Please design the closure of a gravity toilet's outlet. It turns about a level pivot line; that line's midpoint is the datum, in mm.

A rubber lip of 72 bore lies centrally above, its free underside 81.5 up. The closure should bend it up by about 1 all round. Turning rearward, it must still seal after 15° and leave at least 70 of the bore open at 74°, then slip back under the lip.

The chamber gives 52 to each side, 72 ahead and 95 behind.

On the left, a plain 18 journal reaches in to 43 from the middle. On the right, a drive journal ends at 51.5; six radial dogs on it, 3.4 wide and 17 tip to tip, reach on to 46, and a 3.5 screw holds it from inside.

A bowl filled to the brim presses with about 10 N. Waste and cleaners touch everything. 40,000 a year.

A sphere centred on the pivot line keeps the same height under the lip as it turns. With a radius of 90 it stands sqrt(90² - 36²) = 82.5 up at the lip, 1 mm above the lip's free height.

The lip lies 23.6 degrees from the top. The front edge must cover that plus 15 degrees of turn and a lead-in ramp of 4.5, so at least 43; to open the bore at 74 it may reach about 50. I take 49.5 in front, which leaves 71 open, and 33.5 behind. The piece itself is symmetrical, 41.5 each way, and is fitted tilted forward by 8. The ramps are 7 long and drop 2.

It is 92 wide, 10 beyond the lip on each side, and open between two legs, so waste falls through. Hubs bring it to 103. The left one has an 18.3 bore, the right one a recess for the dogs.

Polypropylene resists the waste and cleaners. It is injection moulded with 3.5 walls, and one piece of steel forms the dome, so no parting line rubs the lip.

CAD program (FreeCAD, mm):

```python
"""Flush ball."""

import FreeCAD as App
import Part
from FreeCAD import Vector
from math import asin, atan2, cos, degrees, hypot, radians, sin, tan

WALL = 3.5
PLAY = 0.3
FINE = 0.6
CLEAR = 3.9
BALL_R = 90
DOME_HALF, DOME_LEAD, DOME_TRAIL = 46, 32, 48  # half width; nominal degrees behind and ahead of the outlet as fitted, to which the flanks add 1.5
HUB_X = 51.5
JOURNAL_D = 18
DOG = 3.4
RAMP, RAMP_DROP = 7, 2  # the dome's edges lead in under the seal's lip

ORIGIN = Vector(0, 0, 0)
X, Y, Z = Vector(1, 0, 0), Vector(0, 1, 0), Vector(0, 0, 1)


def polar(r, angle):
    return Vector(0, r * cos(radians(angle)), r * sin(radians(angle)))


def polygon_face(points):
    return Part.Face(Part.makePolygon(points + [points[0]]))


def make_ball():
    corner = polar(BALL_R, 90 - (DOME_LEAD + DOME_TRAIL) / 2) * 1.1 + Vector(0, 1.5, 0)
    hub_r = hypot(11, 8)

    # The flank runs from (11, -8) to the corner, at this slope and distance from the axis
    slope = atan2(corner.z + 8, corner.y - 11)
    offset = 11 * sin(slope) + 8 * cos(slope)
    foot = polar(hub_r, degrees(slope - asin(offset / hub_r)))
    far_foot = Vector(0, -foot.y, foot.z)
    flanks = Part.makePolygon([foot, corner, Vector(0, 0, 140), Vector(0, -corner.y, corner.z), far_foot])
    arc = Part.Arc(far_foot, Vector(0, 0, -hub_r), foot).toShape()
    profile = Part.Face(Part.Wire(flanks.Edges + [arc]))
    profile.translate(Vector(-DOME_HALF, 0, 0))
    ball = profile.extrude(Vector(2 * DOME_HALF, 0, 0))
    ball = ball.common(Part.makeSphere(BALL_R).rotated(ORIGIN, Y, 90))

    # Conical ramps along the dome's two edges
    rim = degrees(slope - asin(offset / BALL_R))
    low = polar(BALL_R, rim) - polar(RAMP_DROP, degrees(slope))
    high = polar(BALL_R, rim + degrees(2 * asin(RAMP / 2 / BALL_R)))
    axis = Vector(0, sin(slope), -cos(slope))
    ramp = (
        polygon_face([low * 2 - high, polar(BALL_R * 1.2, rim), high * 2 - low])
        .rotated(ORIGIN, axis, -90)
        .revolve(ORIGIN, axis, 180)
    )
    ball = ball.cut(ramp).cut(ramp.mirror(ORIGIN, Y))

    inner = DOME_HALF - WALL
    room = polygon_face([
        Vector(-inner - 0.2, -BALL_R, -20),
        Vector(inner + 0.2, -BALL_R, -20),
        Vector(inner - 0.9, -BALL_R, BALL_R),
        Vector(-inner + 0.9, -BALL_R, BALL_R),
    ]).extrude(Vector(0, 2 * BALL_R, 0))
    room = room.common(Part.makeSphere(BALL_R - WALL).rotated(ORIGIN, Y, 90))
    edges = [e for e in room.Edges if abs(e.CenterOfMass.x) > 30 and e.CenterOfMass.z > -19]
    room = room.makeFillet(1.5, edges)
    ball = ball.cut(room)

    depth = HUB_X - DOME_HALF
    draft = depth * tan(radians(FINE))
    hub_base = (JOURNAL_D + 6) / 2
    hub = Part.makeCone(hub_base, hub_base - draft, depth, Vector(DOME_HALF, 0, 0), X)
    ball = ball.fuse(hub).fuse(hub.mirror(ORIGIN, X))

    journal = Part.makeCylinder((JOURNAL_D + PLAY) / 2, 12, Vector(-HUB_X, 0, 0), X)
    screw = Part.makeCylinder(CLEAR / 2, 12, Vector(HUB_X - 12, 0, 0), X)
    ball = ball.cut(journal).cut(screw)

    # Six radial dogs, by which the drive arm turns the ball
    grow = 0.2
    half_length = (JOURNAL_D - 1 + grow) / 2
    half_width = (DOG + grow) / 2
    round_r = 0.8
    y, z = half_length - round_r, half_width - round_r  # centres of the rounded corners
    lengthwise = polygon_face([
        Vector(HUB_X, -half_length, -z),
        Vector(HUB_X, half_length, -z),
        Vector(DOME_HALF, half_length - draft, -z),
        Vector(DOME_HALF, -half_length + draft, -z),
    ]).extrude(Vector(0, 0, 2 * z))
    crosswise = polygon_face([
        Vector(HUB_X, -y, -half_width),
        Vector(HUB_X, -y, half_width),
        Vector(DOME_HALF, -y, half_width - draft),
        Vector(DOME_HALF, -y, -half_width + draft),
    ]).extrude(Vector(0, 2 * y, 0))
    # A quarter cone, from -Z round to -Y
    quarter = Part.makeCone(round_r, round_r - draft, depth, Vector(HUB_X, -y, -z), Vector(-1, 0, 0), 90)
    corners = [quarter, quarter.mirror(ORIGIN, Y)]
    corners += [c.mirror(ORIGIN, Z) for c in corners]
    dog = lengthwise.fuse([crosswise] + corners).removeSplitter()
    for angle in (0, 60, 120):
        ball = ball.cut(dog.rotated(ORIGIN, X, angle))
    return ball.removeSplitter()


result = make_ball()
Part.show(result)
```
